This is the calf-side face of a hollow stall wall, 40 mm thick overall, one pattern for both walls (1,000 a year). Coordinates are y backwards and z up from the floor datum, in mm.

The face starts at y = 132 behind an upright and at z = 305, 2.5 mm above a ledge, and ends at y = 1315, z = 1010. A hood cuts its upper front corner from (132, 699) to (412, 1010). Solid polypropylene ribs, 12 thick, lie at z = 435, 555, 675, 795 and 915. A solid sill of the same plastic fills the wall from z = 302.5 to 347, and a solid cap from z = 990 to 1010.

M8 bolts pass at y = 204, 510, 670, z = 324. Into the ribs go 4.2 mm tapping screws: y = 269 (lowest three ribs); 405 and 645 (435, 675, 915); 495 (555, 795); 1302 (435, 915). A 4 mm cable passes at y = 228 and 495, z = 615.

Calves lean with 500 N over 200 mm of length. Washed daily.

The ribs are polypropylene, so the skin is too: the two can be hot-plate welded without glue or screws, and manure and detergent don't harm it. It is cut flat by laser with all its holes.

Thickness follows from the ribs. Between them the skin spans 108 mm; to the sill it is 82, and to the cap 69. Held at both edges, 500 N over a 200 mm length bends it with 500 x 108 / 12 = 4,500 N mm; at 2.5 mm the section is 208 mm³, so 22 MPa against a yield of about 30.

Bolt holes are 8.5 mm. The 3.2 mm pilots lie on the ribs, so every tapping screw bites into solid plastic and not only into the skin. The two cable holes are 8 mm and sit halfway between ribs, where the cable can run freely inside the wall.

The sheet has no front or back, so turned over it fits the opposite wall.

The model, in OpenSCAD:

```openscad
// Inner skin.

$fn = 96;

PIVOT_Y = 112;
UPRIGHT = 40;
STALL_Z = 300;
WALL_FRONT = PIVOT_Y + UPRIGHT / 2;
WALL_BACK = 1315;
WALL_TOP = 1010;
WALL_SKIN = 2.5;
RIB_PITCH = 120;
RIB_MIDDLE = 675;
RIB_Z = [for (k = [-2:2]) RIB_MIDDLE + k * RIB_PITCH];
RAIL_T = 2.5;
RAIL_BOLT_Z = 324;
RAIL_BOLTS = [204, 510, 670];
STRIP_Z = [348, 1002];
STRIP_SCREWS = [-2 * RIB_PITCH, 2 * RIB_PITCH];
// where the hood's rim turns up the slant
SEAT_Y = 160;
SEAT_Z = 724;
SEAT_ANGLE = 48;
TEAT_WALL = 283;
TEAT_WALL_SCREWS = [for (k = [0:2]) RIB_Z[k]];
ANTENNA_Y = 525;
ANTENNA_Z = RIB_MIDDLE;
ANTENNA_SCREWS = pairs(120, [-2 * RIB_PITCH, 0, 2 * RIB_PITCH]);
ANTENNA_LEAD = [for (y = [228, 495]) [y, RIB_MIDDLE - RIB_PITCH / 2]];
WALL_Z = STALL_Z + RAIL_T;
COIL_SCREWS = [[-30, -RIB_PITCH], [-30, RIB_PITCH]];

// Places at plus and minus u, for each v.
function pairs(u, vs) = [for (v = vs, side = [-1, 1]) [side * u, v]];

function moved(spots, centre) = [for (s = spots) s + centre];

// The z at y of the plane that lies so far above the slanted rim.
function seat_z(y, height = 0) =
    SEAT_Z + (y - SEAT_Y) * tan(SEAT_ANGLE) + height / cos(SEAT_ANGLE);

function seat_y(z, height = 0) =
    SEAT_Y + (z - seat_z(SEAT_Y, height)) / tan(SEAT_ANGLE);

module discs(d, spots) {
    for (s = spots)
        translate(s) circle(d = d);
}

// A wall from the side, cut away under the hood.
module wall_outline(bottom = WALL_Z + RAIL_T, top = WALL_TOP) {
    polygon([
        [WALL_FRONT, bottom],
        [WALL_BACK, bottom],
        [WALL_BACK, top],
        [seat_y(top, 4), top],
        [WALL_FRONT, seat_z(WALL_FRONT, 4)]
    ]);
}

// Drawn in y, z and extruded along x.
module wall_skin(pilots = [], ways = []) {
    rotate([90, 0, 90])
        linear_extrude(WALL_SKIN)
            difference() {
                wall_outline();
                discs(8.5, [for (y = RAIL_BOLTS) [y, RAIL_BOLT_Z]]);
                discs(3.2, pilots);
                discs(8, ways);
            }
}

module inner_skin() {
    strip = [for (z = STRIP_SCREWS) [WALL_BACK - 13, (STRIP_Z[0] + STRIP_Z[1]) / 2 + z]];
    teat_wall = [for (z = TEAT_WALL_SCREWS) [TEAT_WALL - 14, z]];
    antenna = moved(concat(ANTENNA_SCREWS, COIL_SCREWS), [ANTENNA_Y, ANTENNA_Z]);
    wall_skin(concat(teat_wall, strip, antenna), ANTENNA_LEAD);
}

inner_skin();
```
